- Holds one phone frame on a robot's table while hot glue is laid round it.
- Frame: 147.5 x 67.5 mm outside, corner radius 10 mm. Its rim hangs 2 mm below the glass; inside the rim the glass is free over 129 x 52 mm and must be supported.
- Table: flat. Datum is the corner between two locating stops, one in front and one at the left, both 12 mm high. The front one runs from 8.5 to 100.5 mm to the right, the left one to 80 mm back.
- Table threads: M4, 10 mm deep, at 62.5 and 102.5 mm to the right, 47.5 mm back.
- Free table: 182 mm to the right and 190 mm back.
- The table accelerates at 5 m/s². Glue arrives at 130 C, 200 C at most, and drips are scraped off.
- The operator lifts the frame out with bare fingers. The glass must not be scratched.
- Exchanged when the phone model changes. 300 a year.

Metal could scratch the glass and would draw heat from the bead. Phenolic laminate does neither, and a drip at glue temperature does not melt it. It is milled from 12 mm board, level with the stops, to 165 x 95 mm.

The frame drops into a nest of 148 x 68 mm, 2.3 mm deep, with 0.25 mm play on each side. An island of 128 x 51 mm stays at full height inside the rim to carry the glass. Its edge has no finger notch: the rim would shut it in, and one of 26 x 6.5 mm would only leave that much of the glass unsupported. The rim hangs 2 mm, so it stays 0.3 mm clear of the nest's floor. In a nest only as deep as the rim is high, a rim 0.1 mm too high or a nest 0.1 mm too shallow would lift the glass off the island.

Shallow notches break the nest's wall on all four sides, and one at the back goes right through. The shallow ones let no finger under the frame: they are level with the nest's floor, and the stops close the left one and most of the front one. The frame is lifted at the through notch, which is 25 mm wide and runs 20 mm in from the back edge. The frame begins 13.75 mm in, so a fingertip reaches 6 mm under the rim, which lies 10 mm above the table. A notch only 10 mm long would end 3.5 mm behind the nest.

Two M4 screws hold the fixture to the table. Their heads are sunk 6 mm into the island, below the glass. The stops set its position, so a different fixture needs no measuring. There are no screw holes near the corners: the table has no threads there, so they would hold nothing and only catch glue.

The part in CadQuery (millimetres):

```python
"""Fixture."""

import cadquery as cq

CLEAR = {2.5: 2.9, 3: 3.4, 4: 4.5, 5: 5.5, 8: 9}
SPOT = {3: 6.2, 4: 7.8, 5: 9.5}
FIXTURE, FIXTURE_SCREW_X = (165, 95, 12), 20
NEST, NEST_ISLAND, NEST_DEEP = (148, 68), (128, 51), 2.3  # 0.3 deeper than the rim, so that the island bears the glass


def make_fixture():
    """A nest for a phone's frame round an island that bears its glass, with finger notches.

    The origin is the middle of the underside, y runs to the back; the datum corner between the stops is at x -82.5, y -47.5."""
    w, d, h = FIXTURE
    island = cq.Sketch().rect(*NEST_ISLAND).vertices().fillet(6).reset()
    nest = cq.Sketch().rect(*NEST).vertices().fillet(10).reset().face(island, mode="s")
    window = cq.Sketch().rect(25, 40).vertices().fillet(3).reset()
    return (
        cq.Workplane("XY")
        .box(w, d, h, centered=(True, True, False))
        .edges("|Z")
        .fillet(2)
        .faces(">Z")
        .workplane(origin=(0, 0, 0))
        .tag("top")
        .placeSketch(nest)
        .cutBlind(-NEST_DEEP)
        .workplaneFromTagged("top")
        .pushPoints([(0, -d / 2), (0, d / 2)])
        .rect(58, 32)
        .cutBlind(-NEST_DEEP)
        .workplaneFromTagged("top")
        .pushPoints([(-w / 2, -14), (w / 2, -14)])
        .rect(22, 12)
        .cutBlind(-NEST_DEEP)
        # 20 in from the back edge, to let a fingertip under the rim
        .workplaneFromTagged("top")
        .center(0, d / 2)
        .placeSketch(window)
        .cutBlind(-h)
        .workplaneFromTagged("top")
        .pushPoints([(-FIXTURE_SCREW_X, 0), (FIXTURE_SCREW_X, 0)])
        .cboreHole(CLEAR[4], SPOT[4], 6)
    )


result = make_fixture()
```
